A robot mower's outer shell is its bumper and must slide back 12 mm when it hits something. We need the piece that carries one corner of the shell in its track; 200,000 a year. Take the track's floor, under the shell's fixing point, as datum. The track is glass-filled PBT: a pocket 12.4 mm wide at the floor, 12.6 at the rim and 9.5 deep, from 6.2 ahead of the datum to 42 behind, with a slot 8.4 wide through its 3 mm floor from 4 ahead to 16 behind. The shell's 9 mm boss ends 12 mm above the floor and is cored for a 4.2 mm thread-forming screw driven from below; a rib of the shell passes at 12.5 mm. A spring 9 mm across lies in the pocket from 6 to 42 behind and pushes forward with 6 to 25 N. Mud and rain get in.

The piece has to slide dry in a dirty plastic track, so I choose acetal, which runs well on glass-filled PBT without grease and takes up little water. At 200,000 a year it is injection moulded.

The body is a 12 mm cube, which with the draft leaves 0.3 mm on each side of the track and puts its top under the shell's boss. An 8 mm square neck reaches through the slot. The slot is 20 mm long, so the neck meets its ends after exactly 12 mm and no other stop is needed. The neck ends 0.3 mm below the track's floor: a wide washer screwed against it keeps the shell from lifting but doesn't pinch the track. A tongue 2.2 mm thick runs back to 36 mm, 0.3 mm above the track's rim, and keeps the spring in and most of the dirt out. The screw hole tapers from about 5.2 mm at the top to 4.8, so its core pin draws. The sides of body and tongue have 0.6 degrees of draft.

CAD program (CadQuery, mm):

```python
"""Slider."""

import math
import cadquery as cq

CLEAR = {2.2: 2.6, 2.9: 3.3, 3.5: 4, 4.2: 4.8, 3: 3.4, 4: 4.5, 5: 5.5, 6: 6.6}
TRACK_Z, SLIDER_TOP, SLIDER_HALF = 194.5, 206.5, 6
SEAM_Z = 204


def tan(degrees):
    return math.tan(math.radians(degrees))


def rect(width, depth, r):
    return cq.Sketch().rect(width, depth).vertices().fillet(r)


def make_slider():
    """Carries the shell. The brief's datum is at x = y = 0, z = TRACK_Z, as heights count from the ground; y runs to the rear, and SEAM_Z is the track's rim."""
    half = SLIDER_HALF
    block = (
        cq.Workplane("XY", origin=(0, 0, SLIDER_TOP))
        .placeSketch(rect(2 * half, 2 * half, 1))
        .extrude(TRACK_Z - SLIDER_TOP, taper=0.6)
    )
    arm = (
        cq.Workplane("XY", origin=(0, (half + 30) / 2, SLIDER_TOP))
        .placeSketch(rect(2 * half, half + 30, 1))
        .extrude(SEAM_Z + 0.3 - SLIDER_TOP, taper=0.6)
    )
    foot = (
        cq.Workplane("XY", origin=(0, 0, TRACK_Z - 3.3))
        .placeSketch(rect(8, 8, 1))
        .extrude(4.3)
    )
    length = SLIDER_TOP + 1 - 190
    pin = cq.Solid.makeCone(
        CLEAR[4.2] / 2,
        CLEAR[4.2] / 2 + length * tan(0.6),
        length,
        pnt=cq.Vector(0, 0, 190),
    )
    return block.union(arm).union(foot).cut(cq.Workplane(obj=pin))


result = make_slider()
```
